Inside a machine bed, a bundle of about fifteen motor and sensor cables leaves the electrical cabinet and runs along the left side for a little over a metre. Nothing may hang or chafe there. The bundle is about 40 wide and 21 high and weighs some 10 N over this length; allow for 40 N.

Two steel angle arms, 25 wide and 150 long, stick out level from the bed's posts. They stand 970 apart from middle to middle, and the cables should still be held about 120 beyond each arm. The posts' inner faces are on one side and the cabinet's flank on the other, 150 apart. Cables enter and leave from above and at the ends.

The support stays in the bed for good and is painted with it. Dry workshop, no moving load. We build 60 machines a year, one piece each.

A long, light load on two arms needs little more than a floor with edges. A flat strip would sag and let the cables slip off, so the sheet is folded up on both sides. The 30 mm walls stiffen it and stand higher than the 21 mm bundle.

It is 76 wide outside, 72 inside. The 40 mm bundle can lie loose, and there is still room for a hand between tray and cabinet. The length of 1,250 covers the arms' spacing and the overhang at both ends.

The material is 2 mm DC01, laser-cut and bent twice. At 2 mm it can be welded to the arms without burning through, and the floor then needs no holes or screws. The inside bend radius of one thickness leaves no sharp edge along the cables. The two ends are another matter: their cut edges are square, and left bare they would chafe the cables that pass over them. So all edges are deburred before painting, and edge trim for 2 mm sheet is pushed over both ends after it, before the cables go in. Each end takes three lengths, one on the floor and one on each wall, as the trim won't follow bends this tight. Both walls are equal, so it can't be fitted the wrong way round.

The model, in OpenSCAD:

```openscad
// Inner tray.

$fn = 96;

TRAY = [96, 30, 1500];
TRAY_T = 2;
INNER_TRAY_W = 76;
INNER_TRAY_L = 1250;  // all edges deburred; edge trim goes over both ends after painting

// Section with its bottom on y = 0 and both bottom corners rounded.
module trough(width, height, radius) {
    hull() {
        for (side = [-1, 1])
            translate([side * (width / 2 - radius), radius])
                circle(r = radius);
        translate([-width / 2, radius])
            square([width, height - radius]);
    }
}

// Channel along x, folded from sheet metal; its width and legs are outside sizes.
module channel(t, length, width, leg) {
    rotate([90, 0, 90])
        linear_extrude(height = length, center = true)
            difference() {
                trough(width, leg, 2 * t);
                // the inside runs out past the top of the legs
                translate([0, t])
                    trough(width - 2 * t, leg, t);
            }
}

channel(TRAY_T, INNER_TRAY_L, INNER_TRAY_W, TRAY[1]);
```
